- Bridges two frame plates at the end of an underwater vehicle and carries a camera below it. The bow has one and the stern another, so 20 a year.
- Datum: the vehicle's middle; x across, y towards its end, z from the floor, mm.
- Frame plates: inner faces at x ±108, ending at y 425. M6 screws come through them at y 378 and 410, z 316.
- Camera: hangs from two M6 screws at x ±38, y 435. The camera is up to 103 across and its top lies at z 306.
- Load: 3 kg, lifted with three times its weight, so 90 N.
- Above: a float at z 346. Its chin hangs down past the shelf's height from y 493 outward.
- Inward, at the bow: a foam block that ends at y 360. Below z 302 it runs on under the shelf to y 380.
- Sea water and knocks.

The camera's axis lies 10 mm beyond the ends of the frame plates, so the shelf has to reach out past them. It starts at y 365, between the plates, and runs to y 480. The outer corners are cut back to x ±55, which keeps them out of harm's way.

A flat piece of 20 mm polypropylene, cut on the router, is enough. Taken as a beam across 216 mm, it bends with 90 x 216 / 4 = 4.9 N m, about 0.6 MPa. The thickness comes from the side screws: they enter the edge and need plastic above and below them.

Each of the four screws pulls on a barrel nut 20 mm in from the edge, so the joint can be undone often without wearing a thread. The camera's two screws pass straight down through plain 6.6 mm holes. The top, at z 326, leaves 20 mm under the float for their heads.

The model, in build123d:

```python
"""Camera shelf. x and y are the vehicle's; z = 0 is the shelf's underside, 306 above the floor."""

from collections import namedtuple
from functools import cache
from build123d import *

SIDES = (-1, 1)
CLEAR = {3: 3.4, 4: 4.5, 5: 5.5, 6: 6.6, 8: 9.0}  # ISO 273, medium
Drilled = namedtuple("Drilled", "at along d depth tap tap_depth sink ream", defaults=(0, 0, 0, False))
PLATE_T = 20
LONG_X = 118
LONG_L = 850
BARREL_HOLE = 9.9
BARREL_EDGE = 20
SHELF_Y0 = 365
SHELF_Y1 = 480
SHELF_SCREW_YS = (378, 410)
HANGER_X = 38
CAMERA_Y = 435


def edge_hole(x, y, way, depth=BARREL_EDGE + 14, d=CLEAR[6], t=PLATE_T):
    """A bolt's way into the edge of a plate."""
    return Drilled((x, y, t / 2), (*way, 0), d, depth)


SHELF_HALF = LONG_X - PLATE_T / 2
SHELF_BOLTS = [edge_hole(s * SHELF_HALF, y, (-s, 0)) for s in SIDES for y in SHELF_SCREW_YS]


def outline(corners):
    """A sketch through corners (x, y, chamfer, radius)."""
    with BuildSketch() as sketch:
        with BuildLine():
            Polyline([c[:2] for c in corners], close=True)
        make_face()
        for x, y, *ease in corners:
            if ease:
                corner = sketch.vertices().sort_by_distance((x, y, 0))[0]
                chamfer(corner, ease[0]) if ease[0] else fillet(corner, ease[1])
    return sketch.sketch


def both_halves(corners):
    """The corners of a right half, followed by their mirror images."""
    return [*corners, *[(-x, *rest) for x, *rest in corners[::-1]]]


def drill(holes):
    """Cuts holes with their drill points, threads and countersinks."""
    tools = []
    for hole in holes:
        r, mouth = hole.d / 2, max(hole.d, hole.tap, hole.sink) / 2
        steps = [(mouth, hole.tap_depth), (r, hole.tap_depth)] if hole.tap else [(mouth, 0), (r, mouth - r)] if hole.sink else []
        shape = outline([(0, 0), *([] if hole.sink else [(mouth, 0)]), *steps, (r, hole.depth), (0, hole.depth + 0.6 * r)])
        tools.append(Plane(hole.at, z_dir=hole.along) * Solid.revolve((Plane.XZ * shape).face(), 360, Axis.Z))
    add(tools, mode=Mode.SUBTRACT)


def barrel_seats(bolts):
    return [Vector(b.at) + Vector(b.along) * BARREL_EDGE for b in bolts]


def round_holes(d, centres, mirrored=False):
    """Cuts circles out of the sketch in hand, on both sides of x = 0 if mirrored."""
    with Locations([(s * tuple(c)[0], tuple(c)[1]) for c in centres for s in (SIDES if mirrored else (1,))]):
        Circle(d / 2, mode=Mode.SUBTRACT)


@cache
def make_camera_shelf():
    with BuildPart() as part:
        with BuildSketch():
            add(outline(both_halves([(SHELF_HALF, SHELF_Y0), (SHELF_HALF, LONG_L / 2), (55, SHELF_Y1, 0, 15)])))
            round_holes(CLEAR[6], [(HANGER_X, CAMERA_Y)], mirrored=True)
            round_holes(BARREL_HOLE, barrel_seats(SHELF_BOLTS))
        extrude(amount=PLATE_T)
        drill(SHELF_BOLTS)
    return part.part


result = make_camera_shelf()
```
